- Hangs the feed gearbox under a foam cutter's moving table. It also carries the table's two stop dogs and acts as target for the limit switches.
- Datum: the gearbox axis, which is horizontal and across the travel.
- Gearbox: pilot 110, four M8 on a 130 circle. Its pinion, pitch radius 40, meshes with a fixed rack below, and the mesh must be adjustable.
- Table: two pads, 10 thick, each with two M8 threads 26 apart. The pads are 340 apart, centred 60 above the axis. The deck's underside is 95 above it. The joists that hold the pads leave 400 between them, and reach down to 55 above the axis.
- Dogs: 10 thick and 40 high, on the part's two ends, 240 apart, with their lower edges 85 below the axis. At the stop a buffer meets the middle of a dog, 65 below the axis, and the loaded table brings 72 J.
- Switches look up from 87 below the axis: a limit switch at each end, 60 before the stop, and at one end also the home switch, 90 before it. Each must stay covered from there until the stop.
- Peak force at the rack: 5 kN along the travel.
- 40 a year.

Gearbox, pads, dogs and switches all lie in one plane along the travel, so a single flat plate can serve them all. It is 10 mm S235, laser-cut, 390 mm long and 172 mm high. Its top stays 8 mm below the deck, and its ends 5 mm from the joists.

The upper part is wide, to reach both pads. Below, it narrows to a 240 mm foot. The dogs are welded to the foot's ends, and its lower edge passes 2 mm over the switches, long enough to cover both until the stop.

Four upright slots, 9 mm wide with 2 mm between centres, let the plate be lowered into mesh. Upward, the tooth force and the tilt load the worse pair of screws with about 5000 x 0.1 / 0.34 + 910 = 2.4 kN. With half of the thrust, 2.5 kN along the travel, that makes 3.5 kN. Two M8 screws at some 15 kN each hold 4.5 kN by friction at 0.15.

At the stop the buffer pushes 125 mm below the middle of the pads, and the worse pair takes sqrt((0.125 / 0.34)^2 + 0.5^2) = 0.62 of its force. The screws therefore hold a push of up to 4.5 / 0.62 = 7.2 kN. The buffer's data sheet must still show that it stays below this at 72 J.

The 110 mm pilot bore is milled after cutting, since it centres the gearbox. The M8 holes are tapped in a jig.

The model, in CadQuery:

```python
"""Drive hanger. Its slots set the pinion's mesh; its foot carries the dogs and passes over the switches.

It is drawn lying flat: z is the gearbox axis, x runs along the travel, and y is up.
"""

import cadquery as cq

CLEAR = {3: 3.4, 4: 4.5, 5: 5.5, 6: 6.6, 8: 9, 10: 11, 12: 13.5, 14: 15.5}
EDGE_BREAK = 0.3  # brushed off the cut edges of sheet and tube that a hand meets
TABLE_REDUCER = dict(size=120, pilot=110, bolts=130, screw=8, flange=15, body=95, neck=(105, 27), adapter=30, shaft=(25, 55, 8, 3), drum=(75, 48), ratio=15)
HANGER, HANGER_DROP, HANGER_FOOT = (390, 172, 10), 85, 240
HANGER_SCREWS = (340, 26, 0, 60)

half = [(HANGER_FOOT / 2, -HANGER_DROP), (HANGER_FOOT / 2, -20), (HANGER[0] / 2, 25), (HANGER[0] / 2, HANGER[1] - HANGER_DROP)]

# The plate with its slots, and the cut edges broken on both its faces
part = (
    cq.Workplane("XY")
    .polyline(half + [(-u, v) for u, v in half[::-1]])
    .close()
    .extrude(HANGER[2])
    .edges("|Z and (not <Y)")
    .fillet(5)
    .faces(">Z")
    .workplane(origin=(0, 0, 0))
    .center(*HANGER_SCREWS[2:])
    .rarray(*HANGER_SCREWS[:2], 2, 2)
    .slot2D(2 + CLEAR[8], CLEAR[8], 90)
    .cutThruAll()
    .faces("|Z")
    .edges()
    .chamfer(EDGE_BREAK)
)

# The round holes stay as they are cut
result = (
    part.faces(">Z")
    .workplane(origin=(0, 0, 0))
    .hole(TABLE_REDUCER["pilot"])
    .polarArray(TABLE_REDUCER["bolts"] / 2, 45, 360, 4)
    .hole(8)
)
```
